- Carries one load roller at the tip of a pallet truck's support leg; 480 needed a year.
- Datum: middle of the roller, along the axle.
- Two 6204 bearings, bore 20, width 14, centred at ±23. Their outer rings turn with the roller; the inner rings must not creep.
- Two rocker plates hold the ends, from 31 to 39 on each side, with 20.1 bores. One plate is slipped on last. An M4 set screw in each plate bears on the axle.
- 1 mm shims fill the space between bearings and plates.
- Fixed cheeks stand at ±40, and nothing may rub on them.
- Load: 4.4 kN across the roller, doubled if one roller of the pair takes it all.
- Dry hall floors, dust.

One plain diameter is enough, because the shims and plates already locate the bearings. I turn it from C45 bar and part it off, with no shoulders or grooves. The diameter is then ground centreless, because k5 allows only 9 µm, from 20.002 to 20.011, and turning doesn't hold that reliably.

Each bearing sits 12 mm inside its plate's centre, so bending is 2.2 kN x 12 mm = 26 Nm. On a 20 mm bar that is 34 MPa, or 67 if one roller takes the whole load. Plain C45 needs no hardening for this.

The diameter is 20 with a k5 tolerance, drawn at 20.01. That presses lightly into the inner rings and still slides through the 20.1 plate bores, where the set screws hold it. The length is 78, flush with the plates' outer faces and 1 mm clear of each cheek. A 1 mm chamfer at both ends leads the bearings on.

CAD program (FreeCAD, mm):

```python
"""Roller axle."""

import FreeCAD as App
import Part
from FreeCAD import Vector

ROLLER_W = 60
PIN_D = 20
ROCKER_T = 8
ROCKER_GAP = 1
ROCKER_Y = ROLLER_W / 2 + ROCKER_GAP + ROCKER_T / 2

length = 2 * ROCKER_Y + ROCKER_T
axle = Part.makeCylinder((PIN_D + 0.01) / 2, length, Vector(0, 0, -length / 2))  # k5, for bearing 6204
axle = axle.makeChamfer(1, [e for e in axle.Edges if isinstance(e.Curve, Part.Circle)])

result = axle
Part.show(result)
```
